The 430 kHz cable of an RF matching box plugs into a type N jack set back behind the connector panel. Please design the bracket that holds this jack on the base and takes the cable's push, pull and tightening.

Measure from the jack's axis at its seat, with z toward the cable and y toward the lid.

- Jack: 25.4 mm flange, M3 screws 18.3 mm square. A 3.1 mm contact passes through to the rear.
- Base: inner face at y=-90. M4 screws come up through it at x=-45.5 and 19.5, z=-24.5.
- Connector panel: inner face at z=14. M3 screws come through it at x=-31 and 21, y=±10.5.

A partition's flange ends at x=-58, an end wall's begins at x=36, and the lid is at y=32. The contact carries 1 kW at 50 ohm, so √(1000 × 50) = 224 V. The room is at 5 to 40 C. Quantity: 400 a year.

The jack stands 90 mm above the base. On a plain angle of 2 mm sheet, each pull on the cable would bend the plate about its foot with that whole lever. So the bracket is tied to the connector panel as well: four 16 mm standoffs, pressed in from the rear of the plate, bridge the 14 mm gap right beside the jack. The base then mainly locates it.

That leaves a simple L, cut and folded from 2 mm 5052-H32 aluminium. It needs no forming tool at 400 a year, and its conductive coat earths the jack's shell.

The upright is 84 mm wide and 110 mm high. It ends 4 mm from the partition's flange and 6 mm from the end wall's. The foot turns away from the panel and is 33 mm deep, which leaves 8.5 mm from the centres of its two M4 press nuts to the edge. The jack's screws also go into press nuts. A 12 mm hole keeps the edge 4.4 mm from the live contact.

The part in OpenSCAD (millimetres):

```openscad
// Jack bracket. The axes point as in the brief and z = 0 is the jack's seat, but x and y
// start at the case's corner, so the jack's axis is at LF_JACK.
// LF_JACK_Z is the seat's z in the case. BASE_LF_BRACKET's z is also the case's, so
// LF_JACK_Z is taken off it.

$fn = 96;
eps = 0.01;

CLINCH_HOLE_3 = 4.2;
CLINCH_HOLE_4 = 5.4;
HEIGHT = 340;
SHEET = 2;
REAR = 3;
TOP = REAR + HEIGHT;
LF_JACK = [376, 92];
LF_JACK_Z = TOP - 16;
N_HOLES = 18.3;
N_BACK = 12;
PANEL_LF = corners([371, LF_JACK[1]], 52, 21);
BASE_LF_BRACKET = [[330.5, 302.5], [395.5, 302.5]];
LF_BRACKET_X = [322, 406];
LF_BRACKET_DEEP = 112;
LF_BRACKET_FOOT = 33;

function corners(centre, wide, high) =
    [for (i = [-1, 1], j = [-1, 1]) centre + [i * wide / 2, j * high / 2]];

function arc(centre, r, from, to, steps = 24) =
    [for (i = [0 : steps])
        let (a = from + (to - from) * i / steps)
        centre + r * [cos(a), sin(a)]];

// Drills down through a sheet whose top is at z = 0.
module holes(d, places) {
    for (p = places)
        translate([p[0], p[1], -SHEET - eps])
            cylinder(d = d, h = SHEET + 2 * eps);
}

// The sheet and its foot, with a bend at an inside radius of one thickness.
module section() {
    bend = [SHEET + 2 * SHEET, -2 * SHEET];
    polygon(concat(
        [[LF_BRACKET_DEEP, 0]],
        arc(bend, 2 * SHEET, 90, 180),
        [[SHEET, -LF_BRACKET_FOOT], [2 * SHEET, -LF_BRACKET_FOOT]],
        arc(bend, SHEET, 180, 90),
        [[LF_BRACKET_DEEP, -SHEET]]
    ));
}

module bracket() {
    difference() {
        translate([LF_BRACKET_X[0], 0, 0])
            rotate([90, 0, 90])
                linear_extrude(LF_BRACKET_X[1] - LF_BRACKET_X[0])
                    section();
        holes(N_BACK, [LF_JACK]);
        holes(CLINCH_HOLE_3, concat(corners(LF_JACK, N_HOLES, N_HOLES), PANEL_LF));
        for (p = BASE_LF_BRACKET)
            translate([p[0], SHEET - eps, p[1] - LF_JACK_Z])
                rotate([-90, 0, 0])
                    cylinder(d = CLINCH_HOLE_4, h = SHEET + 2 * eps);
    }
}

bracket();
```
